On a roller conveyor, a plastic side guide for cartons stands on three swing arms that set the lane's width. This bracket joins guide to arm; 600 a year.

Datum: axis of the arm's end screw, on the arm's top face. x points to the lane, z up.
- The arm has an M6 thread at x = 0. The bracket must turn on it when the lane is reset, then clamp.
- The guide is 60 high and 10 thick. Its back is at x = 17, and an M6 screw comes through it at z = 55.4; the nut sits behind the bracket.
- Nothing may pass in front of x = 17, where cartons run.

A 40 kg carton that is pushed askew presses with about 120 N at the screw's height. Assume one bracket takes it all. Forklift drivers will lean on the guide too.

The push acts 55 mm above the arm, so it is bending that sizes the bracket: 120 x 0.055 = 6.6 N m. In 3 mm steel, 40 wide, the weakest place is the foot at its screw hole, with 33.4 mm of width left. Its section modulus would be 50 mm³ and the stress about 130 MPa, below the 235 of S235. At 2 mm it would be some 300, and the foot would stay bent.

So 3 mm would do for the cartons, but not for a leaning driver. At the guide's top edge, 85 mm above the arm, such a foot would yield at about 140 N; a lean of 300 N over one bracket, which is easily reached, gives 25.6 N m and would mean some 510 MPa. The steel is therefore 5 mm thick: the section modulus is 139 mm³ and the stress about 184 MPa, or 47 under the carton's push. The foot yields at a lean of about 380 N.

So it is a plain angle, laser cut and bent once. The foot is 33 mm long and the upright 71 mm high, ending 16 mm above the guide's screw. The upright's front face lies at x = 17, flat against the guide's back.

Both holes are 6.6 mm. The foot's single screw is pivot and clamp in one, so resetting a lane takes one key. The inside bend radius is 5 mm, so the bend starts 7 mm from the screw's axis. The button head, 10.5 mm across, has room to turn, but the hole's edge is only 3.7 mm from the bend, which would pull it oval: the foot's hole is drilled after bending.

Two fasteners must suit the 5 mm steel, and the conveyor's designer is asked for them. The foot's screw is 10 mm long instead of 8, which keeps 5 mm of thread in the arm. The guide's nut is a thin one, 3.2 mm high: on the guide's 20 mm screw, a full nut would leave only 0.3 mm of thread beyond it.

The model, in CadQuery:

```python
"""Guide bracket, drawn at its x and z in the palletizing cell, but at y = 0: the brief's datum lies at x = -224, y = 0, z = 564.6, with x and z pointing the same way."""

import cadquery as cq

THIN = 1
BRACKET = 5  # the steel's thickness, and the inside bend radius
CONVEYOR_X = 220
SIDE = (40, 100, 3)
SIDE_TOP = 556
INSIDE = CONVEYOR_X - SIDE[0] / 2
HIGH_GUIDE = (10, 60)
HIGH_GUIDE_Z = 620
SWING_ARM = (130, 24, 6)
SWING_X = -CONVEYOR_X - 4
NIP_COVER_LIFT = 1.6
CLEAR = {6: 6.6}

HIGH_GUIDE_X = -INSIDE - 2
NIP_COVER_Z = SIDE_TOP + NIP_COVER_LIFT
SWING_Z = NIP_COVER_Z + THIN
BRACKET_X, BRACKET_Z = HIGH_GUIDE_X - HIGH_GUIDE[0] / 2, SWING_Z + SWING_ARM[2]

bracket = (
    cq.Workplane("XZ")
    .polyline([
        (-INSIDE - SIDE[0], BRACKET_Z),
        (BRACKET_X, BRACKET_Z),
        (BRACKET_X, HIGH_GUIDE_Z + 16),
        (BRACKET_X - BRACKET, HIGH_GUIDE_Z + 16),
        (BRACKET_X - BRACKET, BRACKET_Z + BRACKET),
        (-INSIDE - SIDE[0], BRACKET_Z + BRACKET),
    ])
    .close()
    .extrude(20, both=True)
)

# the bend, inside and outside
bracket = (
    bracket
    .edges(cq.selectors.NearestToPointSelector((BRACKET_X - BRACKET, 0, BRACKET_Z + BRACKET)))
    .fillet(BRACKET)
    .edges(cq.selectors.NearestToPointSelector((BRACKET_X, 0, BRACKET_Z)))
    .fillet(2 * BRACKET)
)

# the foot's hole after bending, which would pull it oval
bracket = (
    bracket
    .copyWorkplane(cq.Workplane("XY", origin=(SWING_X, 0, BRACKET_Z + BRACKET)))
    .circle(CLEAR[6] / 2)
    .cutBlind(-BRACKET)
    .copyWorkplane(cq.Workplane("YZ", origin=(BRACKET_X, 0, HIGH_GUIDE_Z)))
    .circle(CLEAR[6] / 2)
    .cutBlind(-BRACKET)
)

result = bracket
```
